- Black trim that closes the gap between a toy robot's neck and the rear shell of its torso.
- Datum: floor z = 0, neck axis x = y = 0, rear is +y.
- Rear shell: oval opening with half-axes 24.6 (x) and 21 (y), wall 1.6. Its outside has half-width / rear reach 36.5/31 at z 76, 31/28 at z 80 and 16/17 at z 85; the collar continues that surface.
- Neck: fixed cone, radius 16 at z 75 and 14.6 at z 91.5.
- A front trim piece meets the collar at y = 0.
- Two 2.6 mm torso screws pass at x ±27.5, z 74.3, along y. Between the parts they clamp, a slot from y 1.0 to 2.3 is free for the collar.
- Load: fingers prying at the edge. Indoors.
- Volume: 100,000 a year.

Fingers will try to lift this trim, so it has to be trapped. I give it a flange about 1 mm thick that starts 1.68 mm under the skin, just behind the 1.6 mm wall, and reaches 1.8 mm past the opening's edge. It can't come out through the opening.

Two ears, 1.3 mm thick, fill the free slot at the torso screws and are clamped there, which fixes the collar without screws of its own. They widen slightly toward the top, for draft.

The visible part sits 0.15 mm inside the opening. The hole for the neck is tapered like the neck and clears it by about 0.2 mm. A line 0.5 wide and 0.3 deep runs 2 mm inside the edge.

It is moulded in ABS along z. The ears' holes lie across that pull, so a slide from the front cores them.

CAD program (build123d, mm):

```python
"""Rear collar."""

import math
from bisect import bisect
from functools import cache
from itertools import accumulate
from build123d import *

DRAFT = 0.7  # degrees on the flat ends of the torso's body
GAP = 0.15  # between mouldings
FLANGE_FROM, FLANGE_TO = 1.68, 2.7  # depth under the skin of the inserts' flanges
GROOVE_WIDE, GROOVE_DEEP = 0.5, 0.3  # panel lines
LARGE = 2.6
NECK_FOOT_Z = 75
NECK_FOOT_R = 16
NECK_EAR_T = 2.0
COLLAR_X, COLLAR_Y = 24.6, 21
COLLAR_RIM = 2
COLLAR_EAR_T = 1.3
TORSO_HALF = ((9.5, 26, 23, 28, 2.6), (13, 31, 28.3, 32, 2.6), (19.5, 35, 32, 35, 2.6), (28, 36.7, 33.8, 36, 2.55), (41, 37, 34.5, 36, 2.5), (52, 39, 34.3, 36, 2.35),
              (62, 40, 32.3, 35, 2.25), (70, 39.3, 28.7, 33.5, 2.2), (76, 36.5, 23, 31, 2.15), (80, 31, 16, 28, 2.1), (85, 16, 7.5, 17, 2))
TORSO_ROWS = tuple((z, -wide, wide, *rest) for z, wide, *rest in TORSO_HALF)
BACK_ROWS = tuple((z, -wide, wide, rear, rear, 2.9) for z, wide, _, rear, _ in TORSO_HALF)  # the back is squarer than the chest
UPPER_SCREWS = [(27.5, 74.3), (-27.5, 74.3)]  # x, z of the torso screws
AXES = {"x": Vector(1, 0, 0), "y": Vector(0, 1, 0), "z": Vector(0, 0, 1)}
CUT = Mode.SUBTRACT


def spot(axis, s, u, v):
    return Vector({"x": (s, u, v), "y": (u, s, v), "z": (u, v, s)}[axis])


def slope(length, draft=DRAFT):
    return abs(length) * math.tan(math.radians(draft))


def box(xs, ys, zs):
    return Solid.make_box(*(abs(b - a) for a, b in (xs, ys, zs)), Plane((min(xs), min(ys), min(zs))))


def beside(axis, start, end):
    """All that lies between two planes."""
    return box(*((start, end) if k == axis else (-200, 200) for k in "xyz"))


def rod(axis, at, start, end, d, draft=0.0):
    """A round feature of diameter d at its start; it widens toward its end by the draft."""
    plane = Plane(spot(axis, start, *at), z_dir=AXES[axis] * (end - start))
    if not draft:
        return Solid.make_cylinder(d / 2, abs(end - start), plane)
    return Solid.make_cone(d / 2, d / 2 + slope(end - start, draft), abs(end - start), plane)


def corners(axis, s, points, grow=0.0):
    """A closed outline through corners (u, v) or (u, v, radius), moved outward by grow."""
    flat = [Vector(p[0], p[1]) for p in points]
    turn = math.copysign(1, sum(a.cross(b).Z for a, b in zip(flat, flat[1:] + flat[:1])))
    place = lambda p: spot(axis, s, p.X, p.Y)
    ends, edges = [], []
    for k, p in enumerate(flat):
        a, b = (p - flat[k - 1]).normalized(), (flat[(k + 1) % len(flat)] - p).normalized()
        p = p + Vector(a.Y + b.Y, -a.X - b.X) * (turn * grow / (1 + a.dot(b)))
        if len(points[k]) > 2:
            r, half = max(points[k][2] + grow * math.copysign(1, turn * a.cross(b).Z), 0.3), math.acos(a.dot(b)) / 2
            ends.append((p - a * (r * math.tan(half)), p + (b - a).normalized() * (r / math.cos(half) - r), p + b * (r * math.tan(half))))
        else:
            ends.append((p,))
    for here, ahead in zip(ends, ends[1:] + ends[:1]):
        edges += [Edge.make_three_point_arc(*map(place, here))] if len(here) > 1 else []
        edges.append(Edge.make_line(place(here[-1]), place(ahead[0])))
    return Wire(edges)


def prism(axis, points, start, end, grow=0.0, draft=0.0, outline=corners):
    """An outline at start, drawn out to end; it widens on the way by the draft."""
    first = outline(axis, start, points, grow)
    if not draft:
        return Solid.extrude(Face(first), AXES[axis] * (end - start))
    return Solid.make_loft([first, outline(axis, end, points, grow + slope(end - start, draft))], ruled=True)


def rect(us, vs, *radius):
    return [(u, v, *radius) for u, v in ((us[0], vs[0]), (us[1], vs[0]), (us[1], vs[1]), (us[0], vs[1]))]


def around(middle, size):
    return middle - size / 2, middle + size / 2


def tapered(axis, us, vs, at, start, end):
    """A lug that has its size where its screw passes, and widens from start to end."""
    return prism(axis, rect(us, vs), start, end, -slope(at - start, 0.55), 0.55)


def oval(foot, long, wide, high):
    return Solid.extrude(Face(Wire([Edge.make_ellipse(long, wide, Plane(foot))])), (0, 0, high))


def blend(xs, ys):
    """A smooth curve through the points that never overshoots them."""
    rates = [(b - a) / (q - p) for a, b, p, q in zip(ys, ys[1:], xs, xs[1:])]
    slopes = [rates[0], *(2 * p * q / (p + q) if p * q > 0 else 0 for p, q in zip(rates, rates[1:])), rates[-1]]

    def value(x):
        k = min(max(bisect(xs, x) - 1, 0), len(xs) - 2)
        h = xs[k + 1] - xs[k]
        t = (x - xs[k]) / h
        return (1 + 2 * t) * (1 - t) ** 2 * ys[k] + t * (1 - t) ** 2 * h * slopes[k] + t * t * (3 - 2 * t) * ys[k + 1] + t * t * (t - 1) * h * slopes[k + 1]
    return value


@cache
def stations(rows, depth, count):
    """Rows at even steps along a body that lies depth under the given one."""
    along = [r[0] for r in rows]
    curves = [blend(along, [r[i] for r in rows]) for i in range(1, 6)]
    turns = [math.radians(a) for a in range(-88, 89, 4)]
    pick = max if depth < 0 else min

    def sunk(curve, s, way):
        return way * pick(way * curve(min(max(s + depth * math.sin(t), along[0]), along[-1])) - depth * math.cos(t) for t in turns)
    first, last = along[0] + depth, along[-1] - depth
    row = lambda s: (s, sunk(curves[0], s, -1), *(sunk(c, s, 1) for c in curves[1:4]), curves[4](s))
    fine = [row(first + (last - first) * k / 300) for k in range(301)]
    run = [0, *accumulate(math.hypot(b[0] - a[0], max(abs(v - u) for u, v in zip(a[1:5], b[1:5]))) for a, b in zip(fine, fine[1:]))]
    place = blend(run, [r[0] for r in fine])
    return [row(place(run[-1] * k / (count - 1))) for k in range(count)]


def half_section(place, low, high, reach, power, past):
    """Half a superellipse that leans in from the parting line by 2 degrees."""
    mid, half = (low + high) / 2, (high - low) / 2
    lean = math.tan(math.radians(2)) * abs(reach)
    turns = [k * math.pi / 400 for k in range(401)]
    rise = [abs(math.sin(t)) ** (2 / power) if 0 < k < 400 else 0 for k, t in enumerate(turns)]
    fine = [(mid + (half - lean * r) * math.copysign(abs(math.cos(t)) ** (2 / power), math.cos(t)), past + (reach - past) * r) for t, r in zip(turns, rise)]
    run = [0, *accumulate(map(math.dist, fine, fine[1:]))]
    spots = [(bisect(run, s := run[-1] * k / 12) - 1, s) for k in range(1, 12)]
    points = [place(*fine[0]), *(place(*(a + (b - a) * (s - run[i]) / (run[i + 1] - run[i]) for a, b in zip(fine[i], fine[i + 1]))) for i, s in spots), place(*fine[-1])]
    ways = [(place(-lean, way * reach) - place(0, 0)).normalized() * (run[-1] / 12) for way in (1, -1)]
    return Wire([Edge.make_spline(points, ways, parameters=list(range(13)), scale=False), Edge.make_line(points[-1], points[0])])


@cache
def skin(rows, axes, side, depth=0.0, count=25):
    """The half of a body on one side of its parting plane, or what lies depth under its surface; it runs a little past that plane.
    Rows: (along, from, to, reach on the minus side, reach on the plus side, fullness); axes: along, across, pull."""
    a, u, v = (AXES[k] for k in axes)
    past = -side * (0.3 + 0.1 * depth)
    leans = (side * slope(1), *[0] * (count - 2), -side * slope(1))  # the flat ends have draft too
    return Solid.make_loft([half_section(lambda p, q: a * (s + lean * q) + u * p + v * q, low, high, plus if side > 0 else -minus, power, past)
                            for lean, (s, low, high, minus, plus, power) in zip(leans, stations(rows, depth, count))])


def torso(side, depth=0.0):
    return skin(TORSO_ROWS if side < 0 else BACK_ROWS, "zxy", side, depth, 27)


def collar_window(grow):
    return oval((0, 0, NECK_FOOT_Z + 3), COLLAR_X + grow, COLLAR_Y + grow, 12)


def neck_hole(grow=0.0):
    return rod("z", (0, 0), NECK_FOOT_Z - 3, 90, 2 * (NECK_FOOT_R + grow) + 0.8, -4.5)


with BuildPart() as collar:
    add(torso(1, 0.02) & collar_window(-GAP))
    add(collar_window(GROOVE_WIDE / 2 - COLLAR_RIM) - collar_window(-GROOVE_WIDE / 2 - COLLAR_RIM) - torso(1, GROOVE_DEEP), mode=CUT)
    add(torso(1, FLANGE_FROM) & collar_window(1.8))
    add(torso(1, FLANGE_TO), mode=CUT)
    add([beside("y", -5, 0), neck_hole()], mode=CUT)
    for x, z in UPPER_SCREWS:  # ears, clamped by the torso's screws
        s = math.copysign(1, x)
        ear = prism("y", [(x - s * 8, z + 10), (x - s * 3.5, z - 3.4, 3), (x + s * 3.3, z - 3.4, 3), (x + s * 3.3, z + 10)], 0, 4)
        add(ear & tapered("z", around(x, 20), (NECK_EAR_T / 2, NECK_EAR_T / 2 + COLLAR_EAR_T), z, z - 4, z + 11) & torso(1, FLANGE_FROM + 0.4))
        add(rod("y", (x, z), 0, 3, LARGE + 0.3), mode=CUT)

result = collar.part
```
